- Closes the driven end of an 80 × 80 mm belt-axis beam and carries the drive pulley. Two per gantry, 200 a year.
- Datum: the beam's end face and underside; x from the beam's middle.
- Beam end: M8 threads at x = ±30, 8.5 mm up; 6 mm dowels at x = ±35, 40 mm up, standing out 8 mm, their distance scattering by 0.1 mm.
- Pulley shaft: crosswise, 40 mm from the end face and 47.5 mm up. Pulley 67 mm over its flanges, 35 mm wide.
- Two bearings, 42 × 12 mm, inner faces 18.5 mm either side of the middle.
- Motor housing on the +x side: 55 mm spigot, 5.5 mm long; four M6 around the shaft, 64 mm apart along and 54 mm in height. A 55 × 6 mm cover opposite.
- Stop plate on the end face: two M4 at x = ±23.5, 61 mm up.
- Loads: belt 2.9 kN toward the beam; buffers 5 kN away from it, 45 mm up.

The belt presses the block onto the beam, so the buffers decide the screws: 5 × 45 / 8.5 / 2 = 13 kN on each M8. They run through the full 80 mm length, beside the pulley, with sunk heads.

The outside is an extruded 6063 section, 80 × 100 mm with shallow ribs, sawn to the beam's 80 mm width. Only working faces are then cut. A pocket 38 mm wide and 75 mm deep, open toward the beam, clears the pulley by 1.5 mm at each side and at its end. Its 10 mm corners let a stout cutter reach that depth.

Both bearing seats lie on one axis. The far one is 41.98 mm against a lip, for a press fit. The motor-side one is 42.01 mm, so that bearing slides in and a retaining ring holds it.

One dowel meets a round hole and the other a slot pointing at it, which absorbs the scatter.

The model, in build123d:

```python
"""Drive block."""

import math
from build123d import *

PROFILE = 80
CORE_X = 30
CORE_Z = 8.5
PIN_X, PIN_Z = 35, 40  # dowels between profile and end block
DOWEL_D = 6
DOWEL_HOLE = 9
DOWEL_PLAY = 0.02
HOLE_LEAD_IN = 0.3
SLOT_PLAY, SLOT_RUN = 0.04, 1  # of each pair of dowels, one meets a reamed hole and the other a slot that points at it
BLOCK_L, BLOCK_H, BLOCK_BEVEL, AXIS_Z = 80, 100, 5, 47.5
RIB_PITCH, RIB_R, RIB_DEPTH = 8, 2.5, 1
TOP_RIBS, TOP_RIB_Y, END_RIBS, END_RIB_Z = 8, 10, 9, 24
POCKET_W, POCKET_H, POCKET_DEPTH, POCKET_R = 38, 82, 75, 10
BLOCK_HEAD_D, BLOCK_HEAD_DEPTH = 13.5, 8.2
BEARING_W = 12
BEARING_IN = 18.5
SEAT_D = 41.98
SLIDING_SEAT_D = 42.01
LIP_D, SEAT_MOUTH_D, SEAT_MOUTH_L = 36, 42.6, 1
RING_GROOVE_D = 44.5
RING_GROOVE_W = 1.85
RING_GAP = 0.2
COVER_D = 55
COVER_T = 6
LEAD_IN = 0.5
STOP_SCREW = (23.5, 61)
BEARING_OUT = BEARING_IN + BEARING_W
FOOT_HOLES = (54, 64)
FOOT_THREAD = 12
M4_THREAD = 8
TAP_DRILL = {3: 2.5, 4: 3.3, 5: 4.2, 6: 5, 8: 6.8}
CLEAR = {3: 3.4, 4: 4.5, 5: 5.5, 6: 6.6, 8: 9}
RUN_OUT = 3
DOWN = (Align.CENTER, Align.CENTER, Align.MAX)
SIDES = (1, -1)


def grid(across, along):
    return [(sx * across / 2, sy * along / 2) for sx in SIDES for sy in SIDES]


RIB_LIFT = RIB_R - RIB_DEPTH
TOP_GROOVES = [(-TOP_RIB_Y - k * RIB_PITCH, BLOCK_H + RIB_LIFT) for k in range(TOP_RIBS)]
END_GROOVES = [(-BLOCK_L - RIB_LIFT, END_RIB_Z + k * RIB_PITCH) for k in range(END_RIBS)]
STOP_HOLES = [(s * STOP_SCREW[0], STOP_SCREW[1]) for s in SIDES]


def face_at(origin, normal):
    """A place on a face: z is the outward normal."""
    return Location(Plane(origin, z_dir=normal))


def drilled(d, depth):
    """A blind hole from z = 0 down, with the 118 degree drill point."""
    with BuildPart() as hole:
        with BuildSketch(Plane.XZ):
            Polygon((0, 0), (0, -depth - d / 2 / math.tan(math.radians(59))), (d / 2, -depth), (d / 2, 0), align=None)
        revolve(axis=Axis.Z)
    return hole.part


def tapped(d, thread, depth=None, fine=None):
    """A blind tapped hole from z = 0 down; fine: the pitch, if it is not the coarse one."""
    with BuildPart() as hole:
        add(drilled(d - fine if fine else TAP_DRILL[d], depth or thread + RUN_OUT))
        Cylinder(d / 2, thread, align=DOWN)
    return hole.part


def reamed(d, depth, beyond=1):
    """A blind dowel hole from z = 0 down, with its lead-in; the drill goes beyond the reamer."""
    with BuildPart() as hole:
        add(drilled(round(d - 0.2, 1), depth + beyond))
        Cylinder(d / 2, depth, align=DOWN)
        Cone(d / 2, d / 2 + HOLE_LEAD_IN, HOLE_LEAD_IN, align=DOWN)
    return hole.part


def dowel_slot(d, depth=DOWEL_HOLE):
    """A slot along x from z = 0 down, with its lead-in, for a dowel of diameter d."""
    with BuildPart() as slot:
        with BuildSketch():
            SlotCenterToCenter(SLOT_RUN, d + SLOT_PLAY)
        extrude(amount=-depth)
        with BuildSketch():
            SlotCenterToCenter(SLOT_RUN, d + SLOT_PLAY + 2 * HOLE_LEAD_IN)
        with BuildSketch(Plane.XY.offset(-HOLE_LEAD_IN)):
            SlotCenterToCenter(SLOT_RUN, d + SLOT_PLAY)
        loft()
    return slot.part


def counterbored(d, through, seat_d, seat_depth):
    with BuildPart() as hole:
        Cylinder(CLEAR[d] / 2, through, align=DOWN)
        Cylinder(seat_d / 2, seat_depth, align=DOWN)
    return hole.part


def turned(*outline):
    """A solid of revolution about z, from (radius, z) points."""
    with BuildPart() as solid:
        with BuildSketch(Plane.XZ):
            with BuildLine():
                Polyline(*outline, close=True)
            make_face()
        revolve(axis=Axis.Z)
    return solid.part


def block_section():
    """The ribbed extrusion, seen along the pulley shaft."""
    with BuildSketch() as section:
        Rectangle(BLOCK_L, BLOCK_H, align=(Align.MAX, Align.MIN))
        chamfer(section.vertices().group_by(Axis.Y)[-1].sort_by(Axis.X)[0], BLOCK_BEVEL)
        with Locations(*TOP_GROOVES, *END_GROOVES):
            Circle(RIB_R, mode=Mode.SUBTRACT)
    return section.sketch


def bearing_bore():
    """Along z from the block's middle: one bearing stops on the lip toward -z, and a retaining ring closes the other's seat."""
    side, floor, c = PROFILE / 2, PROFILE / 2 - COVER_T, LEAD_IN
    cover, lip, tight, free, mouth, groove = (d / 2 for d in (COVER_D, LIP_D, SEAT_D, SLIDING_SEAT_D, SEAT_MOUTH_D, RING_GROOVE_D))
    step, ring = -POCKET_W / 2 - SEAT_MOUTH_L, BEARING_OUT + RING_GAP
    return turned((0, -side), (cover + c, -side), (cover, c - side), (cover, -floor), (lip, -floor), (lip, -BEARING_OUT), (tight, -BEARING_OUT), (tight, step), (mouth, step),
                  (mouth, 0), (free, 0), (free, ring), (groove, ring), (groove, ring + RING_GROOVE_W), (free, ring + RING_GROOVE_W), (free, floor - c), (free + c, floor),
                  (cover, floor), (cover, side - c), (cover + c, side), (0, side))


driven = True

with BuildPart() as block:
    extrude(Plane.YZ * block_section(), PROFILE / 2, both=True)
    with BuildSketch(Plane.XZ):
        with Locations((0, AXIS_Z)):
            RectangleRounded(POCKET_W, POCKET_H, POCKET_R)
    extrude(amount=POCKET_DEPTH, mode=Mode.SUBTRACT)
    with Locations(face_at((0, -BLOCK_L / 2, AXIS_Z), (1, 0, 0))):
        add(bearing_bore(), mode=Mode.SUBTRACT)
    for s in SIDES:
        with Locations(face_at((s * CORE_X, -BLOCK_L, CORE_Z), (0, -1, 0))):
            add(counterbored(8, BLOCK_L, BLOCK_HEAD_D, BLOCK_HEAD_DEPTH), mode=Mode.SUBTRACT)
    with Locations(face_at((PIN_X, 0, PIN_Z), (0, 1, 0))):
        add(reamed(DOWEL_D + DOWEL_PLAY, DOWEL_HOLE), mode=Mode.SUBTRACT)
    with Locations(Plane((-PIN_X, 0, PIN_Z), x_dir=(1, 0, 0), z_dir=(0, 1, 0))):
        add(dowel_slot(DOWEL_D), mode=Mode.SUBTRACT)
    with Locations(*[face_at((x, 0, z), (0, 1, 0)) for x, z in STOP_HOLES]):
        add(tapped(4, M4_THREAD + 1), mode=Mode.SUBTRACT)
    if driven:
        with Locations(*[face_at((PROFILE / 2, y - BLOCK_L / 2, AXIS_Z + z), (1, 0, 0)) for z, y in grid(*FOOT_HOLES)]):
            add(tapped(6, FOOT_THREAD), mode=Mode.SUBTRACT)

result = block.part
```
